The fork is a welding robot's rolling forearm. It bolts to a reducer output, 88 mm across, with eight M5 on a 72 mm circle; a fixed 52 mm sleeve ends in its root. The wrist's tilt axis crosses the roll axis 380 mm ahead of the output's face. The wrist is 108 mm wide and swings between two cheeks. From the middle plane, the right cheek holds a reducer of 63 mm with its 79 mm flange seated at 64 mm and six M4 on a 71 mm circle. The left holds a 55 x 72 x 9 mm bearing, with its outer face at 69 mm. Two 40 mm square motors lie crosswise, 68 mm above the roll axis and 62 and 132 mm ahead, with mounting faces at 63 mm, the front one's on the right and the rear one's on the left. Each motor hangs on a plate of 79 x 42 mm, which two M4, 64 mm apart, hold to its cheek at that same 63 mm. The motors' belts run 79 to 85 mm out, under separate covers. A torch cable with a 27 mm end passes along the middle. The motors' leads come through the sleeve beside it and go up to them through a grommet in a 20 mm hole. Peak torques are 92 N m in roll and 56 in tilt. 400 a year.

Weight here loads every joint behind it, so I use A356 aluminium. Sand casting with two cores makes the cable's way and the motors' room in one piece.

From the sleeve the cable runs through a 92 mm round hollow, flattened 41 mm above the axis to make room for the motors, and then lies open between the cheeks. These stand 113 mm apart, 2.5 mm clear of the wrist on each side. Their webs are 5.5 mm thick, with deeper rings round the reducer and the bearing.

The root is 14 mm thick, with a 3 mm recess that centres the output. The M5 screws go in from inside the mouth. Each head bears on only 27 mm2 of the casting, and A356 yields at about 200 MPa, so I tighten them to 5 kN, with about 4.5 N m: that is 190 MPa, where a full 10.5 kN would be 390. At 0.15 friction they hold 8 x 5 x 0.15 x 0.036 = 0.22 kN m against 92 N m.

Both cheeks are milled flat at 76 mm from the middle plane for the covers. Windows let the motors in from the opposite side.

The model, in build123d:

```python
"""Fork. The origin is on the roll axis, 260 mm behind the reducer output's face; x runs forward, y to the left and z up."""

import math
from bisect import bisect
from functools import cache
from itertools import accumulate
from typing import NamedTuple
from build123d import *

DRILL_POINT, JIG_POINT = 140, 118  # carbide drills on the mill and lathe, twist drills in a jig


class Holes(NamedTuple):
    """Like holes whose mouths look toward side, at level on that axis and at spots on the other two.
    kind: drill (through), blind, tap (blind), tap through, ream, dowel (reamed to its foot), flat (counterbore or spot face), bore, or seat (H7, with a lead-in).
    above: metal that stands over the mouth and goes with it."""
    side: str
    level: float
    spots: list
    d: float
    depth: float
    kind: str = "drill"
    above: float = 0
    point: float = DRILL_POINT


class Flat(NamedTuple):
    """A milled face at level, between the corners low and high; with a corner radius it is the floor of a pocket."""
    side: str
    level: float
    low: tuple
    high: tuple
    above: float
    radius: float = 0


class Sawcut(NamedTuple):
    """A cut square to z with its middle at that height, from side in to root, which counts from the z axis."""
    side: str
    root: float
    height: float
    width: float


class Slot(NamedTuple):
    """One pass of an end mill in the face that looks toward side, from the z axis to a spot."""
    side: str
    level: float
    spot: tuple
    width: float
    depth: float


def polar(radius, angle, centre=(0, 0)):
    return centre[0] + radius * math.cos(math.radians(angle)), centre[1] + radius * math.sin(math.radians(angle))


def circle_of(count, diameter, first=0, centre=(0, 0)):
    return [polar(diameter / 2, first + 360 * k / count, centre) for k in range(count)]


def grid_of(across, along, centre=(0, 0)):
    return [(centre[0] + i * across / 2, centre[1] + j * along / 2) for i, j in ((-1, -1), (1, -1), (1, 1), (-1, 1))]


def oblong(low, high, radius):
    """The four circles of a rectangle with round corners."""
    middle = (low[0] + high[0]) / 2, (low[1] + high[1]) / 2
    return [(*corner, radius) for corner in grid_of(high[0] - low[0] - 2 * radius, high[1] - low[1] - 2 * radius, middle)]


def zero_mark(side, level, spot):
    """A hole for the mastering gauge: an axis is at zero when the holes in its two links are in line."""
    return Holes(side, level, [spot], 3, 4, "dowel", 2, JIG_POINT)


FORK_LENGTH = 640  # from the origin to the wrist's tilt axis
CENTRE = (0, 0)
WRIST_AXIS = (FORK_LENGTH, 0)
DRAFT, STOCK, LEAD_IN = 1.2, 3, 0.5  # upright cast walls lean by the draft
SLOPE = math.tan(math.radians(DRAFT))
PITCH = {3: 0.5, 4: 0.7, 5: 0.8, 6: 1, 8: 1.25, 10: 1.5, 12: 1.75, 14: 2, 16: 2}
FORK_ROOT = 257
CHEEK_INNER = 56.5
CHEEK_WEB = 62
CHEEK_FACE = 76
FORK_WALL = 5.5
CHEEK = [(*WRIST_AXIS, 55), (345, -150, 260), (310, 66, 42), (296, 8, 22), (388, -62, -78)]
FORK_NECK = [(FORK_ROOT - 6, -64, 64, -64, 64, 2), (275, -64, 65, -64, 64, 2), (320, -62, 72, -67, 67, 2.4), (380, -58, 78, -70, 70, 3.4), (450, -52, 72, -70, 70, 4.5)]
FORK_SCOOP = [(284, -70), (300, -46), (330, -16), (375, 4), (420, 7), (460, 0)]
ROOT_RING_D, ROOT_RING_FRONT = 131, 264
CHEEK_LUG, CHEEK_LUG_FACE, CHEEK_KNOB = oblong((470, -2), (496, 24), 8), 42, (466, -3)
CLEARANCE = {3: 3.4, 4: 4.5, 5: 5.5, 6: 6.6, 8: 9, 10: 11, 12: 13.5, 14: 15.5}


def moved(spots, by):
    return [(x + by[0], y + by[1]) for x, y in spots]


J4_OUTPUT_D = 88
J4_OUTPUT_BOLTS = circle_of(8, 72, 22.5)
J5_CASE_D = 63
J5_SEAT = -64
J5_CASE_BOLTS = circle_of(6, 71, 15)
J5_MOTOR, J6_MOTOR, MOTOR_SEAT, MOTOR_PLATE_SPAN = (392, 68), (322, 68), 63, 64
SLEEVE_D = 52
ROOT_INSIDE, MOUTH_R, MOUTH_ROOF, HUMP_FRONT = 271, 46, 41, 434
MOTOR_ROOM = oblong((292, 46), (428, 94), 6)
COVER_BOLTS = [(688, -6), (608, 56), (514.5, 74.5), (420, 94), (303, 101), (276.5, 46.5), (302, -6), (382, 22.5), (483, -2.5), (583, -33.5)]
CHEEK_FACES = [Flat(side, sign * CHEEK_FACE, (262, -60), (700, 116), STOCK) for side, sign in (("-Y", -1), ("+Y", 1))]
RIGHT_COVER_TAPS, LEFT_COVER_TAPS = (Holes(face.side, face.level, COVER_BOLTS, 4, 10, "tap") for face in CHEEK_FACES)
PLATE_SEATS = [Flat(side, sign * MOTOR_SEAT, (x - 41, z - 21.5), (x + 41, z + 21.5), CHEEK_FACE - MOTOR_SEAT, 20) for side, sign, (x, z) in (("-Y", -1, J5_MOTOR), ("+Y", 1, J6_MOTOR))]
J5_PLATE_TAPS = Holes("-Y", -MOTOR_SEAT, circle_of(2, MOTOR_PLATE_SPAN, 0, J5_MOTOR), 4, 11, "tap")
J6_PLATE_TAPS = Holes("+Y", MOTOR_SEAT, circle_of(2, MOTOR_PLATE_SPAN, 0, J6_MOTOR), 4, 11, "tap")
J5_FLANGE_FACE = Holes("-Y", J5_SEAT - STOCK, [WRIST_AXIS], 82, STOCK, "bore")
J5_CASE_BORE = Holes("-Y", J5_SEAT, [WRIST_AXIS], J5_CASE_D, 9, "seat")
J5_CASE_TAPS = Holes("-Y", J5_SEAT, moved(J5_CASE_BOLTS, WRIST_AXIS), 4, 8, "tap through")
CHEEK_BOSS = 69
CHEEK_BOSS_FACE = Holes("+Y", CHEEK_BOSS + STOCK, [WRIST_AXIS], 82, STOCK, "bore")
CHEEK_BEARING_SEAT = Holes("+Y", CHEEK_BOSS, [WRIST_AXIS], 71.99, 9, "seat")  # a 6811 bearing is pressed in
TRUNNION_WAY = Holes("+Y", CHEEK_BOSS - 9, [WRIST_AXIS], 67, 5, "bore")
ROOT_FACE = Flat("-X", FORK_ROOT, (-68, -68), (68, 68), STOCK + 1)
ROOT_PILOT = Holes("-X", FORK_ROOT, [CENTRE], J4_OUTPUT_D, 3, "seat")
ROOT_WAY = Holes("-X", FORK_ROOT + 3, [CENTRE], SLEEVE_D + 0.4, ROOT_INSIDE - FORK_ROOT, "seat")  # it turns on the roll sleeve's end
ROOT_BACK_FACE = Holes("+X", ROOT_INSIDE + 2, [CENTRE], 81.5, 2, "bore")
ROOT_BOLTS = Holes("-X", FORK_ROOT + 3, J4_OUTPUT_BOLTS, CLEARANCE[5], ROOT_INSIDE - FORK_ROOT - 1)
HUMP_PORT = Holes("-Z", MOUTH_ROOF, [((J5_MOTOR[0] + J6_MOTOR[0]) / 2, 0)], 20, 5, above=1)
FORK_EARTH_TAP = Holes("-Z", MOUTH_ROOF, [(419, 0)], 5, HUMP_PORT.depth + 1, "tap through")
NOSE_HOLES = [Holes(face.side, face.level, COVER_BOLTS[:1], 3.3, CHEEK_FACE - CHEEK_INNER) for face in CHEEK_FACES]  # the foremost cover screws' holes go through
FORK_ZEROS = [zero_mark("+Y", ROOT_RING_D / 2, ((FORK_ROOT + ROOT_RING_FRONT) / 2, 0)), zero_mark("-Z", -56, (FORK_LENGTH, CHEEK_INNER + 5))]
FORK_CUTS = [*CHEEK_FACES, RIGHT_COVER_TAPS, LEFT_COVER_TAPS, *PLATE_SEATS, J5_PLATE_TAPS, J6_PLATE_TAPS, J5_FLANGE_FACE, J5_CASE_BORE, J5_CASE_TAPS, CHEEK_BOSS_FACE,
             CHEEK_BEARING_SEAT, TRUNNION_WAY, ROOT_FACE, ROOT_PILOT, ROOT_WAY, ROOT_BOLTS, HUMP_PORT, FORK_EARTH_TAP, *NOSE_HOLES, *FORK_ZEROS]


def way(side):
    return Vector(*((axis == side[1]) * (1 if side[0] == "+" else -1) for axis in "XYZ"))


def across(side, level):
    """The sketch plane square to that axis; its x and y are the piece's other two axes."""
    return {"X": Plane.YZ.offset(level), "Y": Plane.XZ.offset(-level), "Z": Plane.XY.offset(level)}[side[-1]]


def seat(side, level, spot=CENTRE, turn=0):
    """A place on a face, with z pointing out of it."""
    plane = across(side, level)
    return Plane(plane.from_local_coords(spot), plane.x_dir, way(side)).location * Rot(0, 0, turn)


def mouths(holes, lift=0):
    return [seat(holes.side, holes.level, spot) * Pos(0, 0, lift) for spot in holes.spots]


def outline(rounds, inset=0):
    """The face round circles (x, y, radius), taken anticlockwise and joined by tangents; a negative radius is a hollow corner."""
    rounds = [((x, y), r - inset) for x, y, r in rounds]
    pairs = list(zip(rounds, rounds[1:] + rounds[:1]))
    out = [math.degrees(math.atan2(b[1] - a[1], b[0] - a[0]) - math.acos((ra - rb) / math.dist(a, b))) for (a, ra), (b, rb) in pairs]
    edges = []
    for k, ((a, ra), (b, rb)) in enumerate(pairs):
        swept = (out[k] - out[k - 1]) % 360 - 360 * (ra < 0)
        edges.append(Edge.make_three_point_arc(*(polar(ra, out[k - 1] + swept * t, a) for t in (0, 0.5, 1))))
        edges.append(Edge.make_line(polar(ra, out[k], a), polar(rb, out[k], b)))
    return Face(Wire(edges))


def disc(diameter, spot=CENTRE):
    return Pos(*spot) * Face(Wire.make_circle(diameter / 2))


def prism(face, side, start, end, draft=0, edge=0):
    """The face, extruded toward side from start to end, with draft, and with its far edge rounded."""
    with BuildPart() as block:
        sketch = across(side, start) * face
        extrude(sketch if sketch.normal_at().dot(way(side)) > 0 else -sketch, abs(end - start), taper=draft)
        if edge:
            fillet(block.faces().sort_by(Axis((0, 0, 0), way(side)))[-1].edges(), edge)
    return block.part


def turned(profile):
    """The solid of a profile (radius, z) about z."""
    with BuildPart() as part:
        with BuildSketch(Plane.XZ):
            Polygon(*profile, align=None)
        revolve(axis=Axis.Z)
    return part.part


def tube(outside, bore, start, end, edge=0):
    """A ring or rod along z, its outer edges broken."""
    r = outside / 2
    rim = [(r - edge, start), (r, start + edge), (r, end - edge), (r - edge, end)] if edge else [(r, start), (r, end)]
    return turned([(bore / 2, start), *rim, (bore / 2, end)])


def pilot(holes):
    """Diameter and full depth of the drill that goes before a tap or reamer."""
    if holes.kind in ("ream", "dowel"):
        return holes.d - 0.2, holes.depth + 1.5 * (holes.kind == "ream")
    return round(holes.d - PITCH[holes.d] + 0.01, 1), holes.depth + 3 * PITCH[holes.d]


def hole_profile(holes):
    r, top, floor, cone = holes.d / 2, holes.above, -holes.depth, math.tan(math.radians(holes.point / 2))
    if holes.kind in ("tap", "ream"):
        d, depth = pilot(holes)
        return [(0, top), (r, top), (r, floor), (d / 2, floor), (d / 2, -depth), (0, -depth - d / 2 / cone)]
    if holes.kind in ("blind", "dowel"):
        return [(0, top), (r, top), (r, floor), (0, floor - r / cone)]
    if holes.kind == "seat":
        return [(0, 0), (r + LEAD_IN, 0), (r, -LEAD_IN), (r, floor), (0, floor)]
    return [(0, top), (r, top), (r, floor), (0, floor)]


def machine(*features):
    """Cuts faces, pockets, slits, slots and holes from the piece that is being built."""
    for cut in features:
        if isinstance(cut, Flat):
            end = cut.level + cut.above * sum(way(cut.side))
            add(prism(outline(oblong(cut.low, cut.high, cut.radius or 1)), cut.side, cut.level, end), mode=Mode.SUBTRACT)
        elif isinstance(cut, Sawcut):
            with Locations(Plane((0, 0, cut.height), way(cut.side)).location * Pos(cut.root, 0, 0)):
                Box(40, 80, cut.width, align=(Align.MIN, Align.CENTER, Align.CENTER), mode=Mode.SUBTRACT)
        elif isinstance(cut, Slot):
            path = outline([(*CENTRE, cut.width / 2), (*cut.spot, cut.width / 2)])
            add(prism(path, cut.side, cut.level - cut.depth * sum(way(cut.side)), cut.level), mode=Mode.SUBTRACT)
        else:
            tool = turned(hole_profile(cut))
            with Locations(*mouths(cut)):
                add(tool, mode=Mode.SUBTRACT)


def section(x, y0, y1, z0, z1, n, slope):
    """The outline across X at x: y0 to y1 wide at the parting z = 0, z0 to z1 high. n: 2 an ellipse, 6 nearly square."""
    y, half, edges = (y0 + y1) / 2, (y1 - y0) / 2, []
    for high in (z1, z0):
        lean = min(slope * abs(high), 0.6 * half)
        turns = [k * math.pi / 400 for k in range(401)]
        rise = [abs(math.sin(t)) ** (2 / n) if 0 < k < 400 else 0 for k, t in enumerate(turns)]
        fine = [Vector(x, y + (half - lean * r) * math.copysign(abs(math.cos(t)) ** (2 / n), math.cos(t)), high * r) for t, r in zip(turns, rise)]
        run = [0, *accumulate((b - a).length for a, b in zip(fine, fine[1:]))]
        spots = [(bisect(run, s := run[-1] * k / 12) - 1, s) for k in range(1, 12)]
        points = [fine[0], *(fine[i] + (fine[i + 1] - fine[i]) * ((s - run[i]) / (run[i + 1] - run[i])) for i, s in spots), fine[-1]]
        ways = [Vector(0, -lean, sign * high).normalized() * (run[-1] / 12) for sign in (1, -1)]
        edges.append(Edge.make_spline(points, ways, parameters=list(range(13)), scale=False))
    return Wire(edges)


def even(rows, count=12):
    """Rows at even steps of their first size, on curves that pass through the given ones and never overshoot them."""
    rates = [[(v - u) / (b[0] - a[0]) for u, v in zip(a, b)] for a, b in zip(rows, rows[1:])]
    slopes = [rates[0], *([2 * p * q / (p + q) if p * q > 0 else 0 for p, q in zip(a, b)] for a, b in zip(rates, rates[1:])), rates[-1]]
    out = []
    for i in range(count):
        x = rows[0][0] + (rows[-1][0] - rows[0][0]) * i / (count - 1)
        k = min(bisect([r[0] for r in rows], x), len(rates)) - 1
        h = rows[k + 1][0] - rows[k][0]
        t = (x - rows[k][0]) / h
        out.append([(1 + 2 * t) * (1 - t) ** 2 * a + t * (1 - t) ** 2 * h * p + t * t * (3 - 2 * t) * b + t * t * (t - 1) * h * q
                    for a, b, p, q in zip(rows[k], rows[k + 1], slopes[k], slopes[k + 1])])
    return out


def sculpted(rows, plane):
    """A smooth solid through rows (x, y0, y1, z0, z1, n) along the plane's x, with draft from the plane."""
    return Solid.make_loft([plane * section(*row, 2 * SLOPE) for row in even(rows)])


def ridge(level, sign, reach=400):
    """All above (sign 1) or below (-1) two planes that fall away from the middle plane by the draft."""
    points = [(0, level), (reach, level - sign * reach * SLOPE), (reach, level + sign * 40), (-reach, level + sign * 40), (-reach, level - sign * reach * SLOPE)]
    return prism(Face(Wire.make_polygon(points)), "+X", -reach, reach)


@cache
def fork_form():
    with BuildPart() as form:
        add(sculpted(FORK_NECK, Plane.XZ))
        for y in (-CHEEK_FACE, 0, CHEEK_FACE):
            scoop = moved(FORK_SCOOP, (-abs(y) * SLOPE, 1.3 * abs(y) * SLOPE))
            with BuildSketch(across("Y", y)):
                with BuildLine():
                    Spline(*scoop)
                    Polyline(scoop[-1], (scoop[-1][0], scoop[0][1]), scoop[0])
                make_face()
        loft(ruled=True, mode=Mode.SUBTRACT)
        add(seat("+X", 0) * tube(ROOT_RING_D, 0, FORK_ROOT - 8, ROOT_RING_FRONT + 3, 3))
        add(prism(disc(16, CHEEK_KNOB), "-Y", 0, 4 - CHEEK_FACE, DRAFT, 3))
        add(Rot(0, 90, 0) * ridge(FORK_ROOT - STOCK - 1, -1), mode=Mode.SUBTRACT)
        for side in ("-Y", "+Y"):
            add(prism(outline(CHEEK, -CHEEK_FACE * SLOPE), side, 0, CHEEK_FACE + STOCK, DRAFT))
    return form.part


@cache
def fork_channel():
    """The torch cable's way: a round mouth under the hump, then the open gap between the cheeks."""
    with BuildPart() as room:
        add(prism(disc(2 * MOUTH_R), "+X", ROOT_INSIDE + 2, HUMP_FRONT + 10))
        split(bisect_by=Plane.XY.offset(MOUTH_ROOF), keep=Keep.BOTTOM)
        add(prism(disc(ROOT_WAY.d - 2 * STOCK), "+X", FORK_ROOT - 35, ROOT_INSIDE + 4))
        with BuildSketch():
            side = [(HUMP_FRONT, MOUTH_R - 8), (HUMP_FRONT + 9, MOUTH_R + 1), (490, MOUTH_R + 4), (526, CHEEK_INNER), (725, CHEEK_INNER)]
            Polygon(*[(x, -y) for x, y in side], *side[::-1], align=None)
        extrude(amount=125, both=True)
        add(prism(outline(CHEEK_LUG), "-Y", CHEEK_INNER, CHEEK_LUG_FACE, 5, 4), mode=Mode.SUBTRACT)
    return room.part


@cache
def fork_room():
    """The belt pockets in the cheeks, and the motors' room between them."""
    with BuildPart() as room:
        for side, sign, boss in (("-Y", -1, -J5_SEAT), ("+Y", 1, CHEEK_BOSS)):
            with BuildSketch() as pocket:
                add(outline(CHEEK, FORK_WALL))
                with Locations(*COVER_BOLTS):
                    Circle(5.5, mode=Mode.SUBTRACT)
            room.pending_faces.clear()
            add(prism(pocket.sketch.face(), side, sign * CHEEK_WEB, sign * (CHEEK_FACE + 25)))
            add(prism(disc(104, WRIST_AXIS), side, sign * 50, sign * (boss + STOCK)), mode=Mode.SUBTRACT)
        for plate, sign in zip(PLATE_SEATS, (-1, 1)):
            add(prism(outline(oblong(plate.low, plate.high, plate.radius), 1), plate.side, sign * 50, plate.level + sign * 2), mode=Mode.SUBTRACT)
        add(prism(disc(J5_CASE_D - 2 * STOCK, WRIST_AXIS), "+Y", -CHEEK_FACE, CHEEK_FACE))
        add(prism(outline(MOTOR_ROOM), "+Y", -54, 54))
        for (x, z), sign in ((J5_MOTOR, -1), (J6_MOTOR, 1)):  # a window for the motor's nose, a wider one to put it in by
            add(prism(outline(oblong((x - 24, z - 21), (x + 24, z + 21), 4)), "+Y", -70, 70))
            add(prism(outline(oblong((x + 4 * sign - 28, z - 21), (x + 4 * sign + 28, z + 21), 4)), "+Y", -35 - 35 * sign, 35 - 35 * sign))
    return room.part


with BuildPart() as fork:
    add(fork_form())
    add([fork_channel(), fork_room()], mode=Mode.SUBTRACT)
    machine(*FORK_CUTS, ROOT_BACK_FACE)

result = fork.part
```
